At the ankle of a walking drone a toothed belt runs round a pulley, and nothing yet keeps it from creeping off the outer end. Design the part that does. Heights count from the pulley's outer face.

- The pulley turns with a 3 mm steel pin through its middle. The belt's back runs at a radius of 7.5 mm.
- A ball bearing of 3 x 9 x 2.5 mm sits on the same pin from height 1.1. Its inner ring is 5 mm across and turns with the pin. Its outer ring and the cheek round it stand still, their face also at 1.1.
- The part must fill the space between pulley and inner ring, so that the pulley has no end play.
- Two fixed bosses leave a radius of 9.2 mm.
- The belt only leans on it lightly. Dry surroundings.
- Four a year.

Only 1.1 mm lies between the pulley and the bearing, and part of that has to stay open, because the cheek stands still while this part turns. I use a disc 0.8 mm thick and a shoulder 0.3 mm higher.

The shoulder is 4.6 mm across, so it meets the 5 mm inner ring and nothing else. The disc keeps 0.3 mm from the cheek.

At 17 mm across, the disc stands 1 mm above the belt's back, so the belt can't climb over it. It still clears the two bosses by 0.7 mm.

The load is slight and the piece small and thin, so it is printed flat in ASA. The bore is drilled to 3.05 mm to slide on the pin, with a small chamfer on the pulley's side to find it.

The model, in FreeCAD:

```python
"""Belt flange. Closes the ankle's pulley, and bears on the inner ring of the cheek's bearing.

z counts outward from the drone's middle: the pulley's outer face, height 0 in the brief, lies at PULLEY_TOP = 73.3.
"""

import FreeCAD as App
import Part
from FreeCAD import Vector

PIN_GLUE = 0.05
LEAD_IN = 0.3
TUBE = 6
CLAMP_WALL = 1.8
CLAMP_HALF = TUBE / 2 + CLAMP_WALL
PLATE_TOP = {"hip": 28.4, "ankle": 30.3}
GEARBOX_PITCH = 31.4
HIP_Z = CLAMP_HALF
ANKLE_DRIVE_Z = HIP_Z + GEARBOX_PITCH
PULLEY_Z = ANKLE_DRIVE_Z + PLATE_TOP["ankle"]
WHEEL_Z = (74.4, 77.7)
PIVOT_PIN = 3
PIVOT_SHOULDER = 4.6
PULLEY_W, FLANGE_D, FLANGE_T = 6.8, 17, 0.8
PULLEY_TOP = PULLEY_Z + PULLEY_W


def disc(d, z):
    """A cylinder on the z axis between two heights."""
    return Part.makeCylinder(d / 2, abs(z[1] - z[0]), Vector(0, 0, min(z)))


def lead_in(d, z, way):
    """The chamfer of a bore whose mouth at z opens toward way (+1 up, -1 down)."""
    radii = (d / 2 - LEAD_IN, d / 2 + LEAD_IN)[::way]
    return Part.makeCone(*radii, 2 * LEAD_IN, Vector(0, 0, z - way * LEAD_IN - LEAD_IN))


flange = disc(FLANGE_D, (PULLEY_TOP, PULLEY_TOP + FLANGE_T))
flange = flange.fuse(disc(PIVOT_SHOULDER, (PULLEY_TOP, WHEEL_Z[0]))).removeSplitter()
flange = flange.cut(disc(PIVOT_PIN + PIN_GLUE, (PULLEY_TOP, WHEEL_Z[0])))
flange = flange.cut(lead_in(PIVOT_PIN + PIN_GLUE, PULLEY_TOP, -1))

result = flange
Part.show(result)
```
